Middle section of a micro servo's translucent blue case; 100,000 a year, room humidity.
- Datum: centre of the lower rim, Z up. Upper seam at Z 10.5. The section passes a 23.5 x 13 mm panel opening.
- Motor, from below: 10 mm across, 8 over flats (facing ±X), 12 long, axis X 6.6, front face Z 9.3, front bush 3.6 x 0.8.
- Potentiometer, from below: 9.2 x 7.8 x 4.4, axis X -5.45, top face Z 8.9, bush 3 x 1.6. Two 3 mm wide latches at ±Y hook 0.95 above that face. They take 50 N downward.
- Steel pin 1.2 x 12, X 0.8, foot Z 8.5.
- Gears above: gear A on the pin from Z 10.65, its wheel 9.48 across from Z 10.8 to 11.8; gear B on the potentiometer's axis, wheel underside Z 12.1.
- Covers: 1 mm screws and pegs up to 1.23 mm across at X ±10.2, Y ±4.95. The top cover also has a dowel, 0.78 mm across and 0.7 long, at X -2.325, Y -5.3.
- Lead: three 1.25 mm cores leave at -X, on a floor at Z -4.7, in a 4.5 mm notch.
- Control board, on ribs of the bottom cover: 10.2 mm wide, top face Z -2.65. It has to be kept down, and touched only on its rim beyond Y ±4.6.
- Polycarbonate can't be moulded under 1 mm.

The motor's 8 mm between flats leaves about 0.77 mm of end wall, too thin for polycarbonate here, so the case is injection moulded in PA6.

A 1 mm deck carries everything. The motor's bush pilots in a 3.62 mm hole, and six crush ribs grip the can, so the pocket needs no close tolerance. The potentiometer's bush is 0.03 mm tight in the deck. Its latches hook over ledges in windows that open upward, so the mould needs no side cores. Four more crush ribs stop its body from turning.

The pin's seat is blind and also 0.03 mm tight. A low pad and a 1.55 mm high ring carry the two gears, with 0.05 mm of clearance.

A tongue reaches down into the lead's notch and squeezes the cores by 0.2 mm, which saves a clamp. The corner holes are cored from both ends, so their draft costs little diameter.

The part in build123d (millimetres):

```python
"""Middle case. Stands on its lower rim at z = 0, deck up."""

import math
from build123d import *

LENGTH, WIDTH, CORNER_R = 23, 12.5, 0.5
WALL, DECK_T, RIB, DRAFT, INSIDE_R = 0.8, 1, 0.7, 0.5, 0.25
LEAD_IN, BORE_CHAMFER, EDGE_BREAK = 0.3, 0.15, 0.1
SEAM_Z = 5.5
DECK_Z = 16
ROOM_L, ROOM_W = LENGTH - 2 * WALL, WIDTH - 2 * WALL
SEAM_PLAY = 0.1
PILOT_PLAY = 0.02
STOP_GAP = 0.15
CRUSH, CRUSH_R, CRUSH_PLAY = 0.05, 0.2, 0.05  # a crush rib's bite and radius, and the play beside it
OUTPUT_X, PIN_CENTRES, MOTOR_CENTRES = -5.45, 6.25, 5.8
PIN_X = OUTPUT_X + PIN_CENTRES
MOTOR_X = PIN_X + MOTOR_CENTRES
WAIST_X = (OUTPUT_X + PIN_X) / 2
POST_INSET = 1.3
POST_R = 1.3
POST_BLEND = 0.35
POST_X, POST_Y = LENGTH / 2 - POST_INSET, WIDTH / 2 - POST_INSET
SCREW_CORNERS = [(-POST_X, POST_Y), (POST_X, -POST_Y)]
PEG_CORNERS = [(POST_X, POST_Y), (-POST_X, -POST_Y)]
SCREW_HOLE_D = 1.25
TURRET_D = 12.2
DOWEL_D, DOWEL_Y, DOWEL_H = 0.9, -5.3, 0.7
WAIST_RIB_W, WAIST_RIB_Y = 1.6, 4.4
WINDOW_L, WINDOW_Y, LEDGE_Y, LEDGE_Z = 4.5, 3.7, 4.15, 15.2
DECK_RIB_X, DECK_RIB_L, DECK_RIB_H = 5.9, 2, 0.6
PIN_BOSS_D, THRUST_PAD_D, THRUST_PAD_H = 2.8, 2.4, 0.1
MOTOR_MOUTH_PLAY, MOTOR_GRIP, MOTOR_RIB_Y, POT_GRIP = 0.11, 2.9, 2, 2.2
MOTOR_SEAT_D, MOTOR_SEAT_H, DECK_PRESS = 5.6, 0.2, 0.03
PARTITION_GAP = 4
NOTCH_W = 4.5
CORE_D = 1.25
LEAD_SQUEEZE = 0.2
TONGUE_Z = WALL + CORE_D - LEAD_SQUEEZE
BOARD_T = 0.8
BOARD_Z = WALL + CORE_D
BOARD_RIB_Y = 4.6
MOTOR_D = 10
MOTOR_FLATS = 8
MOTOR_BUSH_D = 3.6
POT_FLATS = 7.8
POT_Z = 14.4
POT_SEAT_D = 4.5
POT_SEAT_W = 1
POT_BUSH_D = 3
LATCH_W = 3
MODULE = 0.3
WHEEL_A = (31, -0.7)
PINION_TOPPING = 0.1
WHEEL_B_Z = 17.6
END_PLAY = 0.05
PIN_D = 1.2
PIN_Z = 14
STANDING = (Align.CENTER, Align.CENTER, Align.MIN)
HANGING = (Align.CENTER, Align.CENTER, Align.MAX)
SLOPE = math.tan(math.radians(DRAFT))


def level(z):
    return Plane.XY.offset(z)


def tip_diameter(gear):
    """Pinions' tips are a little under size, which leaves a land on their teeth."""
    teeth, shift = gear
    return MODULE * (teeth + 2 + 2 * shift - 2 * PINION_TOPPING * (shift > 0))


def motor_outline(grow=0):
    with BuildSketch() as outline:
        Circle(MOTOR_D / 2 + grow)
        Rectangle(MOTOR_FLATS + 2 * grow, 2 * MOTOR_D, mode=Mode.INTERSECT)
    return outline.sketch


def drafted(outline, height, end_radius=0):
    """A prism from an outline, up or down, whose sides lean in by the mould's draft."""
    base, way = outline.faces()[0], Vector(0, 0, math.copysign(1, height))
    with BuildPart() as prism:
        extrude(base, abs(height), dir=way)
        draft(prism.faces().filter_by(Plane.XY, reverse=True), Plane(base.center(), z_dir=way), DRAFT)
        if end_radius:
            fillet(prism.edges().group_by(Axis((0, 0, 0), way))[-1], end_radius)
    return prism.part


def plan(length, width, radius, z=0):
    with BuildSketch(level(z)) as outline:
        RectangleRounded(length, width, radius)
    return outline.sketch


def lead_in(d, z, way, size=BORE_CHAMFER):
    """The cone that eases the mouth of a hole at height z; the hole runs up from there (1) or down (-1)."""
    with BuildPart() as cone:
        with Locations(Plane((0, 0, z), z_dir=(0, 0, way))):
            Cone(d / 2 + size, d / 2, size, align=STANDING)
    return cone.part


def crush_rib(length):
    """Hangs from z = 0, with a taper that leads the part in from below."""
    taper = 2 * LEAD_IN
    with BuildPart() as rib:
        Cylinder(CRUSH_R, length - taper, align=HANGING)
        with Locations((0, 0, taper - length)):
            Cone(CRUSH_R / 4, CRUSH_R, taper, align=HANGING)
    return rib.part


def waist_ribs():
    with BuildSketch() as ribs:
        with Locations((WAIST_X, 0)):
            Rectangle(WAIST_RIB_W, WIDTH)
            Rectangle(WAIST_RIB_W, 2 * WAIST_RIB_Y, mode=Mode.SUBTRACT)
    return ribs.sketch


height = DECK_Z - SEAM_Z
under = height - DECK_T
pot_top, ledge, pin_foot = POT_Z - SEAM_Z, LEDGE_Z - SEAM_Z, PIN_Z - SEAM_Z
partition_x = MOTOR_X - MOTOR_FLATS / 2 - MOTOR_MOUTH_PLAY - RIB
slot_l, slot_end = LATCH_W + 2 * SEAM_PLAY, ROOM_W / 2 - SLOPE * under
cheek_x, cheek_y, cheek_h = (slot_l + RIB) / 2, POT_FLATS / 2 + CRUSH_PLAY, under - pot_top + POT_GRIP
rib_offset = CRUSH_R - CRUSH
sides = (1, -1)
with BuildPart() as case:
    add(drafted(plan(LENGTH, WIDTH, CORNER_R), height))

    # A room for the potentiometer and one for the motor, each between two corner posts and two ribs
    for start, end in ((-ROOM_L / 2, partition_x), (partition_x + RIB, ROOM_L / 2)):
        with BuildSketch(mode=Mode.PRIVATE) as room:
            with Locations(((start + end) / 2, 0)):
                Rectangle(end - start, ROOM_W)
            with Locations(SCREW_CORNERS + PEG_CORNERS):
                Circle(POST_R, mode=Mode.SUBTRACT)
            fillet(room.vertices(), POST_BLEND)
            add(waist_ribs(), mode=Mode.SUBTRACT)
        add(drafted(room.sketch, under, INSIDE_R), mode=Mode.SUBTRACT)
    with Locations([(MOTOR_X, side * (ROOM_W + MOTOR_D) / 4) for side in sides]):
        Box(RIB, (ROOM_W - MOTOR_D) / 2, under, align=STANDING)

    # The partition stops short of the rim, which leaves room for the slack of the motor's wires
    with Locations((partition_x + RIB / 2, 0)):
        Box(2 * RIB, MOTOR_D, PARTITION_GAP, align=STANDING, mode=Mode.SUBTRACT)

    # Motor pocket: the bush pilots in a seat under the deck, and six crush ribs in its last, straight stretch grip the can
    with Locations((MOTOR_X, 0)):
        add(drafted(motor_outline(MOTOR_MOUTH_PLAY), under - MOTOR_GRIP), mode=Mode.SUBTRACT)
    extrude(Pos(MOTOR_X, 0) * motor_outline(CRUSH_PLAY), under, mode=Mode.SUBTRACT)
    with Locations((MOTOR_X, 0, under - MOTOR_SEAT_H)):
        Cylinder(MOTOR_SEAT_D / 2, MOTOR_SEAT_H, align=STANDING)
        Cylinder((MOTOR_BUSH_D + PILOT_PLAY) / 2, height, align=STANDING, mode=Mode.SUBTRACT)
        add(lead_in(MOTOR_BUSH_D + PILOT_PLAY, 0, 1), mode=Mode.SUBTRACT)
    with Locations((MOTOR_X, 0, under)):
        with GridLocations(MOTOR_FLATS + 2 * rib_offset, 2 * MOTOR_RIB_Y, 2, 2):
            add(crush_rib(MOTOR_GRIP))
        with GridLocations(0, MOTOR_D + 2 * rib_offset, 1, 2):
            add(crush_rib(MOTOR_GRIP))

    # Seat of the potentiometer, tight on its bush, on ribs that stiffen the deck; four cheeks with crush ribs keep its flats from turning
    with BuildSketch(level(under)):
        with Locations((OUTPUT_X, 0)):
            Circle(POT_SEAT_D / 2)
            Rectangle(POT_SEAT_W, 2 * LEDGE_Y)
            Rectangle(TURRET_D - 2 * WALL + RIB, POT_SEAT_W)
            with GridLocations(0, 2 * LEDGE_Y - POT_SEAT_W, 1, 2):
                Rectangle(slot_l + 2 * RIB, POT_SEAT_W)
    extrude(amount=pot_top - under)
    with Locations((OUTPUT_X, 0, under)):
        with GridLocations(2 * cheek_x, cheek_y + ROOM_W / 2, 2, 2):
            Box(RIB, ROOM_W / 2 - cheek_y, cheek_h, align=HANGING)
        with GridLocations(2 * cheek_x, POT_FLATS + 2 * rib_offset, 2, 2):
            add(crush_rib(cheek_h))
    with Locations((OUTPUT_X, 0)):
        Cylinder((POT_BUSH_D - DECK_PRESS) / 2, height, align=STANDING, mode=Mode.SUBTRACT)
        add(lead_in(POT_BUSH_D - DECK_PRESS, pot_top, 1), mode=Mode.SUBTRACT)

    # A slot for each latch, and a window above the ledge that it hooks on
    for length, inner, floor in ((slot_l, LEDGE_Y, pot_top), (WINDOW_L, WINDOW_Y, ledge)):
        with Locations([(OUTPUT_X, side * (inner + slot_end) / 2, floor) for side in sides]):
            Box(length, slot_end - inner, height - floor, align=STANDING, mode=Mode.SUBTRACT)

    # Gear B rests on this ring, which is open toward wheel A; it also backs up the potentiometer's latches under a hard push on the spline
    with BuildSketch(level(height)):
        with Locations((OUTPUT_X, 0)):
            Circle(POT_BUSH_D / 2 + RIB)
            Circle((POT_BUSH_D - DECK_PRESS) / 2, mode=Mode.SUBTRACT)
        with Locations((PIN_X, 0)):
            Circle(tip_diameter(WHEEL_A) / 2 + LEAD_IN, mode=Mode.SUBTRACT)
    extrude(amount=WHEEL_B_Z - END_PLAY - DECK_Z)

    # Blind, tight seat of the centre pin, with a thrust pad for gear A
    with Locations((PIN_X, 0, under)):
        Cylinder(PIN_BOSS_D / 2, under - pin_foot + RIB, align=HANGING)
    with Locations((PIN_X, 0, height)):
        Cylinder(THRUST_PAD_D / 2, THRUST_PAD_H, align=STANDING)
    with Locations((PIN_X, 0, pin_foot)):
        Cylinder((PIN_D - DECK_PRESS) / 2, height, align=STANDING, mode=Mode.SUBTRACT)
    with Locations((PIN_X, 0)):
        add(lead_in(PIN_D - DECK_PRESS, height + THRUST_PAD_H, -1), mode=Mode.SUBTRACT)

    # Two ribs and a dowel hole lead the top cover onto its pegs
    with Locations([(DECK_RIB_X, side * (ROOM_W / 2 - SEAM_PLAY - RIB / 2), height) for side in sides]):
        Box(DECK_RIB_L, RIB, DECK_RIB_H, align=STANDING)
    chamfer(case.edges(Select.LAST).group_by(Axis.Z)[-1], EDGE_BREAK)
    with Locations((WAIST_X, DOWEL_Y, height)):
        Cylinder(DOWEL_D / 2, DOWEL_H + LEAD_IN, align=HANGING, mode=Mode.SUBTRACT)

    # The tongue closes the lead's notch; two fingers pilot the bottom cover and keep the board on its ribs
    with BuildSketch(mode=Mode.PRIVATE) as tongue:
        with Locations((-(LENGTH - WALL) / 2, 0)):
            Rectangle(WALL, NOTCH_W - 2 * SEAM_PLAY)
    add(drafted(tongue.sketch, TONGUE_Z - SEAM_Z))
    finger_t = ROOM_W / 2 - SEAM_PLAY - BOARD_RIB_Y
    with Locations([(WAIST_X, side * (BOARD_RIB_Y + finger_t / 2)) for side in sides]):
        Box(WAIST_RIB_W, finger_t, SEAM_Z - BOARD_Z - BOARD_T - STOP_GAP, align=HANGING)

    # Corner holes, cored from both ends
    with Locations([Plane((x, y, z), z_dir=(0, 0, way)) for x, y in SCREW_CORNERS + PEG_CORNERS for z, way in ((0, 1), (height, -1))]):
        Cone(SCREW_HOLE_D / 2, SCREW_HOLE_D / 2 - SLOPE * height / 2, height / 2, align=STANDING, mode=Mode.SUBTRACT)

result = case.part
```
